The upper arm of a bench-top robot joins the shoulder's hub to the elbow and houses the elbow's motor, its belt and a loom of 21 × 13 mm; take x from the shoulder axis toward the elbow axis at x = 340 mm, y across and z up. At x = 52 the hub offers a flat face with M8 threads at y ±50, z ±34 and two 6 mm dowels at y 0, z ±35, 8 mm proud; the elbow is 108 mm wide and sweeps a radius of 100 mm, and a reducer at y = 63 and a bearing pin at y = −63 each need a 70 mm bore and eight M4 threads on 78 mm. The 60 mm square motor, 88 mm long, lies across the arm at x = 200 on a plate at y = 59 with screws at x 200 ± 6, z ±35. Its belt runs at y 76.5 to 86.5 and the loom passes the elbow at y −76 to −88, each under a cover 17 mm high on a rim at y ±77, with M3 screws at x 200, z ±44.5, at x 340, z ±46.5, and at z 0, x 155.5 and 386.5. A bridge for the loom's tie needs two M3 threads at x 268, z ±25.5 in the cheek on the loom's side, and a block with the elbow's zero mark two more in the edge of the other cheek, 33° below x. The shoulder drives with up to 150 N m, and 200 are built a year.

The piece must be stiff, hollow and open to both sides. At 200 a year I sand cast it in A356, lying on its side, with cores for the hollow and the gap between the cheeks. The faces and bores are milled.

From the hub's face it narrows to a column of 82 × 76 mm with 6 mm walls. Taken as an ellipse, its section modulus is about 22,800 mm³, so 150 N m gives 7 MPa. It then widens into a box round the motor. The box's end wall stays more than 2 mm outside the elbow's sweep.

The cheeks are 7.5 mm thick and stand 1.5 mm off the elbow. Their outer pockets are 14 mm deep and hold the reducer's flange on one side and the bearing pin's flange on the other. The motor's plate lies in a seat sunk 4 mm into the floor on the reducer's side. The belt and the loom run almost wholly outside the rims, in the covers. A square window lets the motor in, and a round one lets the loom out.

At the hub one dowel gets a reamed hole and the other a 6.03 mm slot with 0.5 mm of room each way, so the scatter of their distance does no harm. Scallops in the column's root give the M8 heads access from the sides.

The part in CadQuery (millimetres):

```python
"""Upper arm."""

import math
import cadquery as cq

UPPER_ARM = 340
J3_AT = (UPPER_ARM, 0)
DRAFT_ANGLE = 1.3
DRAFT = math.tan(math.radians(DRAFT_ANGLE))
STOCK = 2
GAP = 1.5  # between a cheek and the link that it carries
LEAD_IN = 0.5  # chamfer at the mouth of a bore
SLIP = 0.03
DOWEL_ROOM = 0.5  # each way, in the slot that takes the second dowel of a pair
PITCH = {2.5: 0.45, 3: 0.5, 4: 0.7, 5: 0.8, 6: 1, 8: 1.25}
CLEAR = {2.5: 2.9, 3: 3.4, 4: 4.5, 5: 5.5, 6: 6.6, 8: 9}
SIDES = {"+Y": 1, "-Y": -1}  # the belt side and the cable side


def side(y):
    """Its sketch has x and z."""
    return cq.Workplane("XZ", origin=(0, y, 0))


def end(x):
    """Its sketch has y and z."""
    return cq.Workplane("YZ", origin=(x, 0, 0))


def polar(r, angle, about=(0, 0)):
    return (about[0] + r * math.cos(math.radians(angle)), about[1] + r * math.sin(math.radians(angle)))


def ring(d, count, start=0, about=(0, 0)):
    return [polar(d / 2, start + k * 360 / count, about) for k in range(count)]


def four(u, v, about=(0, 0)):
    return [(about[0] + a * u, about[1] + b * v) for a, b in ((1, 1), (-1, 1), (-1, -1), (1, -1))]


def rounded(*points):
    """The corner circles of a polygon (u, v, radius), anticlockwise; a hollow corner gets a negative radius."""
    circles = []
    for before, (u, v, r), after in zip(points[-1:] + points[:-1], points, points[1:] + points[:1]):
        a, b = (cq.Vector(p[0] - u, p[1] - v, 0).normalized() for p in (before, after))
        centre = cq.Vector(u, v, 0) + (a + b) * (r / a.cross(b).Length)
        circles.append((centre.x, centre.y, r if b.cross(a).z > 0 else -r))
    return circles


def oblong(u0, u1, v0, v1, r):
    return rounded((u0, v0, r), (u1, v0, r), (u1, v1, r), (u0, v1, r))


def square(u, v, r):
    return oblong(-u, u, -v, v, r)


def flipped(circles):
    """The mirror image across u, still anticlockwise."""
    return [(u, -v, r) for u, v, r in circles[::-1]]


def mirrored(*points):
    """A polygon that is symmetric about u, from its upper half."""
    return rounded(*points, *flipped(points))


def peanut(r0, r1, length, waist, sweep):
    """Two lobes, at 0 and at length along u, and a hollow waist."""
    return [(0, 0, r0), (length / 2, -waist - sweep, -sweep), (length, 0, r1), (length / 2, waist + sweep, -sweep)]


def shrunk(circles, inset):
    return [(u, v, r - inset) for u, v, r in circles]


def turned(circles, angle, about=(0, 0)):
    """The same circles or points, turned by angle and moved to about."""
    return [(*polar(math.hypot(u, v), angle + math.degrees(math.atan2(v, u)), about), *r) for u, v, *r in circles]


def spans(circles):
    """The straight runs of a line that is drawn tight round the circles (u, v, radius)."""
    runs = []
    for (u0, v0, r0), (u1, v1, r1) in zip(circles, circles[1:] + circles[:1]):
        normal = math.degrees(math.atan2(v1 - v0, u1 - u0) - math.acos((r0 - r1) / math.hypot(u1 - u0, v1 - v0)))
        runs.append((polar(r0, normal, (u0, v0)), polar(r1, normal, (u1, v1))))
    return runs


def outline(plane, circles, inset=0):
    """That line, drawn on a workplane."""
    runs = spans(shrunk(circles, inset))
    line = plane.moveTo(*runs[0][0])
    for (_, b), (c, _) in zip(runs, runs[1:] + runs[:1]):
        line = line.lineTo(*b).tangentArcPoint(c, relative=False)
    return line.close()


def tidy(body):
    """Merges faces that continue one another; a body whose spline edges cannot be joined stays as it is."""
    try:
        return body.clean()
    except Exception:
        return body


def joined(body, *pieces):
    for piece in pieces:
        body = tidy(body.union(piece, clean=False))
    return body


def machined(body, *tools):
    for tool in tools:
        body = tidy(body.cut(tool, clean=False))
    return body


def loft(sections, ruled=False):
    return tidy(cq.Workplane(obj=cq.Solid.makeLoft(sections, ruled)))


def drafted(circles, y0, y1):
    """A cast body that has this outline at y1 and grows toward the parting at y = 0."""
    levels = (y0, 0, y1) if y0 * y1 < 0 else (y0, y1)
    return loft([outline(side(y), circles, (abs(y) - abs(y1)) * DRAFT).val() for y in levels], ruled=True)


def flowing(x, wide, high, full):
    """A section across x: half sizes, and how full it is (2 an ellipse, 6 nearly square). Its halves lean in from the parting."""
    edges = []
    for way in (1, -1):
        points = []
        for k in range(17):
            c, s = math.cos(k * math.pi / 16), abs(math.sin(k * math.pi / 16))
            size = (abs(c) ** full + s ** full) ** (-1 / full)
            points.append(cq.Vector(x, way * wide * s * size, way * (high - wide * s * size * DRAFT) * c * size))
        step = (points[1] - points[0]).Length
        tangents = [cq.Vector(0, way, -way * DRAFT) * step, cq.Vector(0, -way, -way * DRAFT) * step]
        edges.append(cq.Edge.makeSpline(points, tangents, parameters=list(range(17)), scale=False))
    return cq.Wire.assembleEdges(edges)


BREAK_OUT = 0.5  # a cutter goes so far past the wall


def holes(plane, points, d, depth):
    """Plain holes, or tapped ones that go through; the sign of depth is along the normal of the plane."""
    return plane.pushPoints(points).circle(d / 2).extrude(depth)


def blind_taps(plane, points, d, depth):
    """Tapped holes with the tip of the core drill below the thread."""
    tip = math.copysign(2 * PITCH[d], depth)
    return holes(plane, points, d, depth).union(holes(plane, points, d - PITCH[d], depth + tip))


TRUNNION_BODY, TRUNNION_CHEEK = 70, 7.5
TRUNNION_PCD, TRUNNION_COUNT, TRUNNION_SCREW = 78, 8, 4
J3_CENTRES = 140
TAKE_UP = 1  # each way, in the slots of a motor plate

CHEEK_R, CHEEK_WALL = 50, 7


def cover_points(r, length):
    return [polar(lobe - CHEEK_WALL / 2, a, (u, 0)) for lobe, u, angles in ((CHEEK_R, 0, (90, 180, 270)), (r, length, (-90, 0, 90))) for a in angles]


INDEX_W = 8
INDEX_SCREWS = [(-6, 0), (6, 0)]


def index_on_cheek(at, angle, half, rim):
    y = half + GAP + INDEX_W / 2
    place = (
        cq.Location((at[0], y, at[1]))
        * cq.Location((0, 0, 0), (0, 1, 0), 90 - angle)
        * cq.Location((0, 0, CHEEK_R + (rim + STOCK - y) * DRAFT))
        * cq.Location((0, 0, 0), (1, 0, 0), -DRAFT_ANGLE)
    )
    return cq.Workplane(cq.Plane(place))


def cheek_lug(angle, about):
    return turned(rounded((44, -13, 2), (58, -7, 3), (58, 5, 3), (44, 13, 2)), angle, about)


BRIDGE_SCREWS = [(0, -25.5), (0, 25.5)]
BARREL_HALF = 59
MOTOR_SINK = 4  # of the motor's face, below the reducer's seat
MOTOR_WALL = 8
ARM_PLATE_BOLTS = four(6, 35)
ARM_PLATE = [(23, 22.5, 7.5), (0, 5, 35), (-23, 22.5, 7.5), (-23, -22.5, 7.5), (0, -5, 35), (23, -22.5, 7.5)]

PAD_X = 52
PAD_HIGH = 44
ARM_SEAT, ARM_BOLTS, ARM_DOWELS = 62, four(50, 34), [(0, -35), (0, 35)]
COLUMN_ROWS = [(60, 58, 44.5, 4.5), (77, 52, 43.5, 3), (94, 46, 41, 2.5), (111, 42, 39, 2.4), (128, 41, 38, 2.4), (145, 41, 38, 2.4), (162, 41, 38, 2.4)]
COLUMN_INSIDE = [(47, 44, 27, 2), (77, 42, 32, 2.1), (106, 37, 33, 2.3), (135, 35, 32, 2.4), (164, 35, 32, 2.4)]
ARM_BODY_X, ARM_FLOOR_X, ARM_HIGH, ARM_RIM = 144, 236, 43, 77
ELBOW_HALF = 54
ARM_CHEEK = turned(peanut(CHEEK_R, 48, J3_CENTRES, 42.5, 200), 180, J3_AT)
ARM_COVER_SCREWS = turned(cover_points(48, J3_CENTRES), 180, J3_AT)
J3_SEAT = ELBOW_HALF + GAP + TRUNNION_CHEEK
J3_MOTOR_AT = (UPPER_ARM - J3_CENTRES, 0)
J3_BRIDGE = 72
J3_INDEX_ANGLE = -33
ARM_SCALLOP = rounded((ARM_SEAT, 24, 3), (72, 24, 3), (96, 50, 3), (ARM_SEAT, 50, 3))


def upper_arm_body():
    """The box that holds the J3 motor; its square shoulders round off toward the cheeks."""
    levels = ((-72, 158, 38), (-55, ARM_BODY_X, 6), (0, ARM_BODY_X, 6), (55, ARM_BODY_X, 6), (72, 158, 38))
    sections = []
    for y, x, corner in levels:
        circles = mirrored((ARM_FLOOR_X, 27, 6), (222, ARM_HIGH, 6), (x, ARM_HIGH, corner))
        sections.append(outline(side(y), circles, (abs(y) - 72) * DRAFT).val())
    return loft(sections, ruled=True)


def upper_arm_skin():
    pad = drafted(oblong(PAD_X - STOCK, ARM_SEAT + 1, -PAD_HIGH, PAD_HIGH, 2), -BARREL_HALF, BARREL_HALF)
    skin = joined(pad, loft([flowing(*row) for row in COLUMN_ROWS]), upper_arm_body())
    for s in SIDES.values():
        skin = joined(
            skin,
            drafted(ARM_CHEEK, s * (ELBOW_HALF + GAP), s * (ARM_RIM + STOCK)),
            drafted(cheek_lug(-105, J3_AT), s * (ELBOW_HALF + GAP), s * 70),
        )
    return skin


def upper_arm_room():
    box = mirrored((ARM_FLOOR_X - 4.5, 25, 5), (220, ARM_HIGH - 5, 5), (ARM_BODY_X + 5, ARM_HIGH - 5, 8))
    window = side(-45).center(J3_MOTOR_AT[0] - 4, 0).circle(34).extrude(J3_SEAT + STOCK + 1 - 45)  # the loom's window
    return joined(outline(side(51), box).extrude(2 * 51), loft([flowing(*row) for row in COLUMN_INSIDE]), window)


def trunnion_bore(s):
    """The bore in one cheek, with its lead-in."""
    r, inner = TRUNNION_BODY / 2, J3_SEAT - TRUNNION_CHEEK
    points = [(0, J3_SEAT), (r + LEAD_IN, J3_SEAT), (r, J3_SEAT - LEAD_IN), (r, inner), (0, inner)]
    return (
        cq.Workplane("XY", origin=(J3_AT[0], 0, 0))
        .polyline([(x, s * y) for x, y in points])
        .close()
        .revolve(360, (0, 0, 0), (0, 1, 0))
    )


arm = machined(upper_arm_skin(), upper_arm_room())

# The pad: its face, the scallops over the bolts, the bolts and the dowels
arm = machined(arm, outline(end(PAD_X), square(62, 48, 3)).extrude(-STOCK - 2.5))
for s in SIDES.values():
    for notch in (ARM_SCALLOP, flipped(ARM_SCALLOP)):
        arm = machined(arm, outline(side(s * BARREL_HALF), notch).extrude(s * 16.5))
arm = machined(
    arm,
    holes(end(PAD_X), ARM_BOLTS, CLEAR[8], ARM_SEAT - PAD_X),
    holes(end(PAD_X), ARM_DOWELS[:1], 6, 9),
    end(PAD_X).pushPoints(ARM_DOWELS[1:]).slot2D(6 + SLIP + 2 * DOWEL_ROOM, 6 + SLIP, 90).extrude(9),
)

# The cheeks: the pocket under each cover, and the seat of the reducer or the trunnion
trunnion_bolts = ring(TRUNNION_PCD, TRUNNION_COUNT, 180 / TRUNNION_COUNT, J3_AT)
for s in SIDES.values():
    arm = machined(
        arm,
        outline(side(s * ARM_RIM), ARM_CHEEK, -14).extrude(-s * (STOCK + 2.5)),
        outline(side(s * ARM_RIM), ARM_CHEEK, CHEEK_WALL).extrude(s * (ARM_RIM - J3_SEAT)),
        trunnion_bore(s),
        holes(side(s * J3_SEAT), trunnion_bolts, TRUNNION_SCREW, s * TRUNNION_CHEEK),
        blind_taps(side(s * ARM_RIM), ARM_COVER_SCREWS, 3, s * 7),
    )

# The sunk seat of a 60 mm motor's plate, and the window for the motor
motor_face = J3_SEAT - MOTOR_SINK
arm = machined(
    arm,
    outline(side(J3_SEAT), turned(ARM_PLATE, 180, J3_MOTOR_AT), -TAKE_UP).extrude(MOTOR_SINK),
    outline(side(motor_face), turned(square(31, 30.6, 8.5), 180, J3_MOTOR_AT)).extrude(MOTOR_WALL + BREAK_OUT),
    holes(side(motor_face), turned(ARM_PLATE_BOLTS, 180, J3_MOTOR_AT), 4, MOTOR_WALL),
)

# The bridge's screws, the index's screws and the index mark
bridge = turned(BRIDGE_SCREWS, 0, (UPPER_ARM - J3_BRIDGE, 0))
arm = machined(
    arm,
    holes(side(-J3_SEAT), bridge, 3, -TRUNNION_CHEEK),
    blind_taps(index_on_cheek(J3_AT, J3_INDEX_ANGLE, ELBOW_HALF, ARM_RIM), INDEX_SCREWS, 3, -6),
    holes(index_on_cheek(J3_AT, 0, ELBOW_HALF, ARM_RIM), [(0, 0)], 2, -4),
)

result = arm
```
